This wheel takes the drive from a small pinion and hands it to the larger-toothed pinion on its own axis, inside a servo's greased gear room.

The driving pinion has module 0.3, 13 teeth, shift +0.45, 20° pressure angle, at 8.85 mm centres; the ratio must be 46:13. At stall the teeth carry about 140 N.

Your own pinion has module 0.5, 10 teeth and shift +0.45, with its teeth turned down to 5.6 mm where you sit. That end will be cut as long as you are thick. The two must not slip at 1 N m.

Axially there is 3.15 mm between the gear below and the thrust face above. Keep 0.25 mm from the gear and 0.1 mm from the thrust face. We build 20,000 a year.

The thickest wheel that fits is 3.15 − 0.25 − 0.1 = 2.8 mm, and it needs all of it: 140 / (2.8 × 0.3) = 167 MPa before the tooth's form factor, several times that at the root. That means a hardened steel, 16MnCr5.

It has 46 teeth, shifted −0.45 to match the pinion, and is 14.1 mm across. The blank is turned, broached, hobbed and case-hardened, and the faces are ground.

A round press fit could slip at 1 N m. The hole is therefore broached to the outline of the pinion's ten shortened teeth, 0.015 mm tight over their tips. The flanks take the torque and the tips centre the wheel.

The disc stays solid: lightening holes would add a step for very little mass.

CAD program (FreeCAD, mm):

```python
"""Third wheel."""

import math
import FreeCAD as App
import Part
from FreeCAD import Vector


class Gear:
    def __init__(self, module, teeth, shift, backlash, addendum):
        self.module = module
        self.teeth = teeth
        self.shift = shift
        self.backlash = backlash
        self.addendum = addendum

    @property
    def pitch_r(self):
        return self.module * self.teeth / 2

    @property
    def tip_r(self):
        return self.pitch_r + self.module * (self.addendum + self.shift)

    @property
    def root_r(self):
        return self.pitch_r - self.module * (1.25 - self.shift)


def gear_pair(module, pinion_teeth, wheel_teeth, backlash):
    """A pinion with shortened tips and its wheel, shifted equally both ways; each is thinned by half the mesh's backlash."""
    return Gear(module, pinion_teeth, SHIFT, backlash / 2, PINION_ADDENDUM), Gear(module, wheel_teeth, -SHIFT, backlash / 2, 1)


PRESSURE_ANGLE, SHIFT, PINION_ADDENDUM = 20, 0.45, 0.85  # the steel pinions keep tip lands of 0.44 x module and more; contact ratios are 1.33 and more
FINE, COARSE = 0.3, 0.5  # modules
THIRD_WHEEL = gear_pair(FINE, 13, 46, 0.034)[1]
THIRD_PINION = gear_pair(COARSE, 10, 33, 0.02)[0]  # with the motor's own 5:1 mesh, which is not in this program, the servo's train makes 255:1; its teeth, pins and journal leave 0.48 degrees of play at the output
THIRD_WHEEL_T = 2.8
STUB_D = 5.6  # the teeth are turned down to this where the wheel is pressed on
PILOT_D = 4.6  # the wheel's hole before it is broached
STUB_PRESS = 0.015  # a light press: the teeth carry the torque, and each wheel is shut in endwise


def polar(r, degrees):
    return Vector(r * math.cos(math.radians(degrees)), r * math.sin(math.radians(degrees)), 0)


def half_tooth(gear, r):
    """Half the angle of an involute tooth at radius r."""
    alpha = math.radians(PRESSURE_ANGLE)
    roll = math.acos(min(1, gear.pitch_r * math.cos(alpha) / r))
    thickness = gear.module * (math.pi / 2 + 2 * gear.shift * math.tan(alpha)) - gear.backlash
    return math.degrees(thickness / (2 * gear.pitch_r) + math.tan(alpha) - alpha - math.tan(roll) + roll)


def teeth(gear):
    """The outline of a spur gear, with a tooth on +x and rounded roots."""
    base, pitch = gear.pitch_r * math.cos(math.radians(PRESSURE_ANGLE)), 360 / gear.teeth
    flank = [(r, half_tooth(gear, r)) for r in (base, (base + gear.tip_r) / 2, gear.tip_r)]
    edges = []
    for a in (k * pitch for k in range(gear.teeth)):
        rising = [polar(r, a - half) for r, half in flank]
        falling = [polar(r, a + half) for r, half in flank]
        edges += [
            Part.Arc(*rising).toShape(),
            Part.LineSegment(rising[-1], falling[-1]).toShape(),
            Part.Arc(*falling[::-1]).toShape(),
            Part.Arc(falling[0], polar(gear.root_r, a + pitch / 2), polar(base, a + pitch - flank[0][1])).toShape(),
        ]
    return Part.Wire(edges)


def socket_corners(pinion):
    """The broached hole of a wheel: the shortened teeth of its pinion, tight on their tips."""
    tip, foot = (STUB_D - STUB_PRESS) / 2, PILOT_D / 2
    flank = [(r, half_tooth(pinion, r)) for r in (foot, (foot + tip) / 2, tip)]
    tooth = [*[(r, -half) for r, half in flank], (tip, 0), *flank[::-1]]
    return [polar(r, k * 360 / pinion.teeth + a) for k in range(pinion.teeth) for r, a in tooth]


gear = THIRD_WHEEL
thickness = THIRD_WHEEL_T
its_pinion = THIRD_PINION

corners = socket_corners(its_pinion)
socket = Part.Face(Part.makePolygon(corners + corners[:1])).extrude(Vector(0, 0, thickness))
part = Part.Face(teeth(gear)).extrude(Vector(0, 0, thickness)).cut(socket)

result = part
Part.show(result)
```
